- Spacer on the main rotor of a screw compressor. Its thickness sets the gap between the rotor's end and the casing's discharge face: 0.1 mm.
- It sits on a 60.02 mm shaft seat, between the rotor's collar, 68 mm across, and the inner ring of a 60 x 110 mm roller bearing. The bearing's place in the casing is fixed; a thicker spacer moves the rotor away from the discharge face.
- Nominal space: 2.8 mm. It differs from compressor to compressor and is measured at assembly.
- The rollers run on a track 72.4 mm across, which must stay clear. The bearing ring's corner is chamfered to 61.8 mm.
- A lock nut clamps the stack with 40 kN. The spacer turns with the shaft at 2,950 rpm, in oil and R134a.
- 120 a year.

The 0.1 mm gap depends on rotor, casing and bearing together. Holding each of them to a hundredth would be costly, so one cheap ring takes up the sum of their errors: it is measured for, then ground on both faces. Every 0.01 mm on the ring is 0.01 mm on the gap. Grinding both faces also keeps them parallel, so the bearing isn't clamped askew.

It is cut by laser from S235 sheet, a little thicker than the nominal 2.8 mm. The load is plain squeezing: 40 kN over the 590 mm² that touch the bearing is 68 MPa, so it needs no hardening.

The bore is 60.3 mm and slides freely over the 60.02 mm seat, which helps when the ring goes on and off for measuring. The outside is 67.6 mm: just inside the collar, and well clear of the rollers' track.

CAD program (OpenSCAD, mm):

```openscad
// Male setting ring.

$fn = 192;

B212 = [60, 110, 22, 1.5];
SHIM_T = 2.8;  // nominal; ground to suit each compressor
COLLAR = 8;
outside = B212[0] + COLLAR - 0.4;
inside = B212[0] + 0.3;
length = SHIM_T;

rotate([90, 0, 90])
    linear_extrude(height = length)
        difference() {
            circle(d = outside);
            circle(d = inside);
        }
```
